In a circuit breaker's frame, a shelf carries the oil damper and the stop that end each opening stroke. Design the support that takes their blows down to a beam below. x runs across, y rearward from the beam's front face, z up from its top.

- Beam: a channel folded from 4.76 S235, 100 high and open to the rear. Top at z 0, from y 0 to 44, with its front edge rounded as far as y 9.5.
- Shelf: underside at z 217.3, rear edge at y 172, from x 3 on at 184. A second beam holds its front, and the frame's side its end at x -149.
- Damper at x -23, y 150: up to 5.7 kN downward.
- Stop bolt at x 20, y 155: light blows.
- The heads of both fixing bolts hang below the shelf. Between them x -13.8 to 9.6 is free.
- 10,000 openings, indoors.
- 1,000 breakers a year, one support in each.

The load comes down about 106 behind the beam that must take it, so the support is a slanting plate on edge. It is laser-cut from 6.35 S235, welded at both ends and painted with the frame.

Its head runs from y 108 to 172 and so lies beside both damper and stop. It ends flush with the shelf. Its foot stands on the beam from y 12 to 44, behind the rounded edge.

From the damper to the middle of the foot the thrust slants by 122 in 217. So it is 6.5 kN, and the shelf holds the head forward with 3.2 kN. The damper also stands 23 beside the plate; the shelf carries that, as it reaches on to the frame's side.

The weakest section lies just above the foot. Square to the thrust it is 38 wide, and the thrust runs 5 behind its middle: 6,540/(38 × 6.35) × (1 + 6 × 5/38) = about 48 MPa. Over its length of 250 such a plate would buckle at about 110 MPa, even with hinged ends.

By itself the beam's flange is too weak for this foot. The middle of the foot stands 18.5 behind the bend; spread over 43 of the flange, the load bends it at 5,700 × 18.5 × 6/(43 × 4.76²) = 650 MPa, and S235 yields at 235. So the beam's designer is asked for a rib of 6.35 S235 inside the beam at x 0, 90 high and 39 deep, welded to the web and both flanges. Its front corners are cut off by 7, which clears the bends and still backs the whole foot. Standing on edge, 76 high at the web, it carries the load at 5,700 × 23 × 6/(6.35 × 76²) = about 21 MPa. The frame must not be made without it.

In the gap between the bolt heads the support leaves 10.6 on the damper's side and 6.4 on the stop's.

The part in CadQuery (millimetres):

```python
"""Shelf strut. Takes the blows of damper and stop down to the lower beam.

Drawn lying flat: x here is the brief's y, y is its z, and z is its x.
The foot needs a rib inside the beam, right below it.
"""

import cadquery as cq

THICK = 6.35
BASE_H = 50.8
BEAM_H, BEAM_D = 100, 44
POLE_MID, POST_SPAN = 440, 330
BEAM_Z = (POLE_MID - POST_SPAN / 2, POLE_MID + POST_SPAN / 2)
UPRIGHT_Z = [(BASE_H, BEAM_Z[0] - BEAM_H / 2), (BEAM_Z[0] + BEAM_H / 2, BEAM_Z[1] - BEAM_H / 2)]
SHELF_Z = BEAM_Z[1] - BEAM_H / 2
SHELF_Y = (12, 184)
SHELF_T = 12.7
SHELF_NOTCH = 12
STRUT_HEAD = 64


front, rear, high = SHELF_Y[0], SHELF_Y[1] - SHELF_NOTCH, SHELF_Z - SHELF_T - UPRIGHT_Z[1][0]
result = (
    cq.Workplane("XY")
    .workplane(offset=-THICK / 2)
    .polyline([(front, 0), (BEAM_D, 0), (rear, high - 14), (rear, high), (rear - STRUT_HEAD, high), (front, 24)])
    .close()
    .extrude(THICK)
    .edges(
        cq.selectors.NearestToPointSelector((rear, high - 14, 0))
        + cq.selectors.NearestToPointSelector((front, 24, 0))
    )
    .fillet(10)
)
```
